A robot finger's middle joint has a ball bearing on one side. On the other side there is room for a bearing only in the thin ear of the finger's first link, 11.7 mm away.

- The ear is 1.5 mm thick, aluminium, with a 12 mm bore.
- A hard-anodised aluminium journal runs in the bearing, 10.47 mm across and 1.5 long. It stands on a cheek whose face is 0.1 mm from the ear.
- The cheek must never rub on the ear: side thrust belongs on the bearing.
- The journal enters from the cheek's side.
- Motion: 0 to 90°, back and forth, greased.
- Load: 43 N radially and 10 N of thrust, from 10 N sideways at the fingertip.
- Needed: 100 a year.

Between the journal and the ear's bore there is less than 0.8 mm, too little for balls and their two rings, so this is a turned ring of phosphor bronze, which runs well on a hard-anodised journal. The bore is 10.5 mm, 0.03 over the journal. The straight part of the bore covers 1.3 mm of the journal, so the pressure is 43 / (10.5 × 1.3) = 3.2 MPa, low for greased bronze.

The outside is 12.02 mm, a press fit of 0.02. The wall is only 0.76 mm thick, so pressing closes the bore a little, and the bore has to be gauged after fitting.

The ring is 1.55 mm long. Flush with the ear's inner face, it stands 0.05 proud outside and takes the thrust while the cheek is still 0.05 from the ear. A 0.3 mm chamfer leads it into the ear, and one of 0.15 at the mouth leads in the journal.

CAD program (CadQuery, mm):

```python
"""Joint bush."""

import cadquery as cq

PRESS = 0.02  # all pressed seats but the bearings' also get retaining compound
LEAD_IN = 0.3
LINK_IN = 7.6
EAR_X = 9.1
CHEEK_X = 9.2
CHEEK_JOURNAL = 10.5
BUSH_D = 12
BUSH_L = (EAR_X + CHEEK_X) / 2 - LINK_IN


def make_joint_bush():
    """It fills the ear, and stands 0.05 proud of it as the cheek's thrust face."""
    inside, outside = CHEEK_JOURNAL / 2, (BUSH_D + PRESS) / 2
    return (
        cq.Workplane("XZ")
        .polyline([
            (inside, LEAD_IN / 2),
            (inside + LEAD_IN / 2, 0),
            (outside, 0),
            (outside, BUSH_L - LEAD_IN),
            (outside - LEAD_IN, BUSH_L),
            (inside, BUSH_L),
        ])
        .close()
        .revolve(360, (0, 0, 0), (0, 1, 0))
    )


result = make_joint_bush()
```
